A pipe cutter's lower handle is squeezed again and again to drive a ratchet. Design that handle. Its datum is its own pivot pin; x runs toward the tail and y toward the upper handle, with the lever at rest.

1. Pivot pin of 4.88 mm, between cheeks 17.9 mm apart at their narrowest.
2. A second 4.88 mm pin at (14, -2.5) carries a pawl that pushes back with up to 3,200 N.
3. Both pins carry pawls with springs and spacers, 10 mm wide in all, which must swing freely toward the upper handle. The springs need a floor to rest on.
4. A 3 mm catch pin crosses the tail at (160.5, -10.5).
5. A straight spring leg lies against the front edge, on a line at 63° to x and 9 mm from the pivot.
6. At full squeeze it meets a fixed step. In axes that have turned with the lever, the step then runs through (8.5, 22.3) and (34.5, 37.3).
7. The hand applies up to 350 N, 119 mm out.
8. Pulled open 17.5° past rest, the lever must free the ratchet by pushing a short arm of the pawl on the pivot pin. The arm's round end, 1.5 mm in radius, lies at (-2.8, -11.2) at rest.

It is used bare-handed on wet sites. Yearly need: 200,000.

The pawls need a trough and the hand needs a smooth back, so the lever is a channel that opens toward the upper handle. It is die cast in aluminium A380 and powder coated.

The channel is 10.6 mm wide at the pivot and has 0.8° of draft, so it draws straight off its core. The floor is about 3 mm thick and seats the pawl springs. It ends just below the pivot. When the lever is pulled open, this end meets the pawl's short arm after about 6° and turns it through the other 11°.

Bending is mild. It is worst about 65 mm from the pivot, where 350 N × 54 mm acts on two walls about 2.5 mm thick and 21 mm deep, which gives about 51 MPa even without the floor. The pins matter more. Bosses of 9.5 mm, 0.9 mm high, thicken the wall to 3.6 mm there: 1,600 / (4.88 × 3.6) = 91 MPa. They also make the lever 17.8 mm wide, so only they run near the cheeks.

The front edge is straight for the spring's leg. A hump on the upper edge meets the cheeks' step. The back is rounded to 4.5 mm for the palm.

CAD program (FreeCAD, mm):

```python
"""Lever."""

import FreeCAD as App
import Part
from FreeCAD import Vector
from math import atan2, cos, degrees, hypot, radians, sin, tan


def polar(radius, angle, centre=(0, 0)):
    return centre[0] + radius * cos(radians(angle)), centre[1] + radius * sin(radians(angle))


def turned(point, angle, centre=(0, 0)):
    return polar(hypot(*point[:2]), degrees(atan2(point[1], point[0])) + angle, centre)


CRANK = (14, -2.5)
CATCH = (160.5, -10.5)
PIN_D = 5
SMALL_PIN_D = 3
LEVER_HALF, LEVER_BOSS, LEVER_BOSS_D, CHANNEL, CHANNEL_R, CHANNEL_PULL, CHANNEL_DRAFT = 8, 8.9, 9.5, 5.3, 1, 90, 0.8
FRONT, FRONT_ANGLE, NOSE, LOBE = 9, 63, -14.9, 11.9  # the straight edge on which the lever spring's leg lies


def front(along, out=0):
    """A place on the lever's front edge, measured from the pin's foot."""
    return turned((along, FRONT + out), FRONT_ANGLE)


LEVER_BACK = [(-13.4, -13, 0), (21.5, -13, 28), (63.5, 8.5, 55), (105, -2, 175), (157, -25.5, 5.5)]
LEVER_TOP = [(161, -21, 0), (166, -9.5, 1.2), (79, 29, 210), (13.5, 27.5, 31), (3.9, 18.6, 6), (*front(LOBE), 3), (*front(NOSE), 2)]
CHANNEL_OUTLINE = [(-0.5, -18, 2.5), (0, -10, 0.8), (21, -10, 25), (63, 11.6, 58), (106, 0.8, 178), (170, -28, 2.5), (174, 70, 2.5), (-24, 70, 2.5), (-20, -18, 2.5)]
CHEEK = 12.5
DRAFT = 1.5
LEVER_R = 4.5
RAIL_R = 0.6


def outline(corners, height=0, inset=0):
    """A closed outline with rounded corners (x, y, radius), counterclockwise, drawn in by the inset."""
    points = [Vector(x, y, height) for x, y, _ in corners]
    arcs = []
    for i, (_, _, radius) in enumerate(corners):
        before = (points[i] - points[i - 1]).normalize()
        after = (points[(i + 1) % len(points)] - points[i]).normalize()
        turn = atan2(before.cross(after).z, before.dot(after))
        inward = Vector(-before.y - after.y, before.x + after.x, 0)
        corner = points[i] + inward * (inset / (1 + before.dot(after)))
        radius += -inset if turn > 0 else inset
        reach = radius * tan(abs(turn) / 2)
        start, end = corner - before * reach, corner + after * reach
        middle = corner + (after - before).normalize() * (radius / cos(turn / 2) - radius)
        arcs.append((start, middle, end))
    edges = []
    for i, (start, middle, end) in enumerate(arcs):
        edges.append(Part.Arc(start, middle, end).toShape())
        edges.append(Part.LineSegment(end, arcs[(i + 1) % len(arcs)][0]).toShape())
    return Part.Wire(edges)


def slab(corners, half):
    """Half of a drafted piece, from the parting plane up."""
    foot = outline(corners)
    top = outline(corners, half, half * tan(radians(DRAFT)))
    return Part.makeLoft([foot, top], True, True)


def beyond(start, end, length=30):
    """A place on the line from start to end, so far past the end."""
    x, y = end[0] - start[0], end[1] - start[1]
    return end[0] + x * length / hypot(x, y), end[1] + y * length / hypot(x, y)


def lever_blank():
    """The back and the top, each run on past the two sharp corners where they meet."""
    heel, tip = LEVER_BACK[0], LEVER_TOP[0]
    right, left = beyond(LEVER_BACK[-1], tip), beyond(LEVER_BACK[1], heel)
    back = LEVER_BACK[1:] + [(*right, 1), (right[0], 60, 1), (left[0], 60, 1), (*left, 1)]
    top = LEVER_TOP[1:] + [(*beyond(LEVER_TOP[-1], heel), 1), (*beyond(LEVER_TOP[1], tip), 1)]
    return slab(back, LEVER_HALF).common(slab(top, LEVER_HALF))


def whole(half):
    return half.fuse(half.mirror(Vector(0, 0, 0), Vector(0, 0, 1)))


def rim_edge(shape, corner):
    """The edge of the upper rim nearest to a corner of the outline."""
    point = Vector(corner[0], corner[1], LEVER_HALF)
    return min(shape.Edges, key=lambda edge: edge.CenterOfMass.distanceToPoint(point))


def lever_form():
    """The near half of the lever's outside."""
    form = lever_blank()
    # the whole back edge, from corner to corner
    form = form.makeFillet(LEVER_R, [rim_edge(form, LEVER_BACK[1])])
    # the rest of the rim
    form = form.makeFillet(RAIL_R, [rim_edge(form, LEVER_TOP[2])])
    rise = LEVER_BOSS - LEVER_HALF
    for x, y in [(0, 0), CRANK]:
        boss = Part.makeCone(LEVER_BOSS_D / 2, LEVER_BOSS_D / 2 - rise * tan(radians(15)), rise, Vector(x, y, LEVER_HALF))
        form = form.fuse(boss)
    return form


def lever_hollow():
    """The channel's slide, which thickens toward its pull."""
    axis = Vector(*polar(1, CHANNEL_PULL - 90), 0)
    above = Part.makeBox(500, 500, CHEEK, Vector(-250, -250, CHANNEL))
    above.rotate(Vector(0, 0, CHANNEL), axis, CHANNEL_DRAFT)
    below = Part.makeBox(500, 500, CHEEK, Vector(-250, -250, -CHANNEL - CHEEK))
    below.rotate(Vector(0, 0, -CHANNEL), axis, -CHANNEL_DRAFT)
    slide = Part.Face(outline(CHANNEL_OUTLINE, -CHEEK)).extrude(Vector(0, 0, 2 * CHEEK))
    slide = slide.cut(above).cut(below)
    # the rims of both broad faces, not the upright edges
    rims = [edge for edge in slide.Edges if abs(edge.CenterOfMass.z) > CHANNEL / 2]
    return slide.makeFillet(CHANNEL_R, rims)


lever = whole(lever_form()).cut(lever_hollow())
for (x, y), diameter in [((0, 0), PIN_D), (CRANK, PIN_D), (CATCH, SMALL_PIN_D)]:
    lever = lever.cut(Part.makeCylinder(diameter / 2, 2 * LEVER_BOSS, Vector(x, y, -LEVER_BOSS)))

result = lever
Part.show(result)
```
